Three axial fans cool an electrical cabinet. Whoever works at the open door must not be able to touch their blades, so each fan gets a guard on the face that looks into the cabinet.
- The fan's frame is 150 mm square. Measured from its axis, the bore is 145 mm in diameter and the motor's hub 60 mm.
- Four M4 bolts pass through the frame at the corners of a 132 mm square and can hold the guard too.
- The blades run as close as 2 mm behind the frame's face.
- Take a finger as a rod of 12 mm with a round end. It must not get through the guard's thickness.
- At least two thirds of the ring between hub and bore should stay open to the air.
- Indoor air, up to 49 °C.
- Quantity: 450 a year.

A flat guard will do if its gaps are narrow enough. A round 12 mm fingertip sinks 6 - √(6² - 3²) = 0.8 mm into a 6 mm gap, less than the 1.5 mm of the sheet. I therefore laser cut it from 1.5 mm galvanised steel, with no folds and no tool to pay for.

Six rings of 6 mm slots, with 2 mm webs between them, cover the fan's opening. Two diagonal bars, 4 mm wide, tie the webs together and run towards the bolts. Between hub and bore about 10,000 of 13,700 mm² stays open, or 73%. The middle is a plain disc of 53 mm, in front of the motor, where no air passes.

The outline is a 143 mm square with 4.5 mm holes for the bolts. Alone it would be too small, because the outer slot is 145 mm across. A disc of 152 mm is joined to it and leaves a rim 3.5 mm wide round that slot.

CAD program (CadQuery, mm):

```python
"""Cabinet fan guard."""

import cadquery as cq

SKIN = 1.5  # the guard's sheet thickness
CLEAR = {3: 3.4, 4: 4.5, 5: 5.5, 6: 6.6, 8: 9, 10: 11, 12: 13.5}
CABINET_FAN = dict(side=150, pitch=132, bore=145, hub=60)
GUARD_SLOT = 6
GUARD_WEB = 2


def corners(x, y):
    return [(i * x, j * y) for i in (-1, 1) for j in (-1, 1)]


def guard_slots(fan, slot):
    """Ring slots over a fan."""
    slots = cq.Sketch()
    r = fan["bore"] / 2
    while r > fan["hub"] / 2:
        slots = slots.circle(r).circle(r - slot, mode="s")
        r -= slot + GUARD_WEB
    for angle in (45, -45):
        slots = slots.rect(2 * fan["side"], 2 * GUARD_WEB, angle=angle, mode="s")
    return slots


def fan_holes(fan):
    return corners(fan["pitch"] / 2, fan["pitch"] / 2)


def flat(w, h, t, d, holes, r=3):
    """A plain plate on z = 0 with rounded corners and holes of one size."""
    return (
        cq.Workplane("XY")
        .rect(w, h)
        .extrude(t)
        .edges("|Z")
        .fillet(r)
        .faces(">Z")
        .workplane(origin=(0, 0, t))
        .pushPoints(holes)
        .hole(d)
    )


fan = CABINET_FAN

plate = flat(fan["pitch"] + 11, fan["pitch"] + 11, SKIN, CLEAR[4], fan_holes(fan), 5)
disc = cq.Workplane("XY").circle(fan["side"] / 2 + 1).extrude(SKIN)
slots = cq.Workplane("XY").placeSketch(guard_slots(fan, GUARD_SLOT)).extrude(SKIN)

result = plate.union(disc).cut(slots)
```
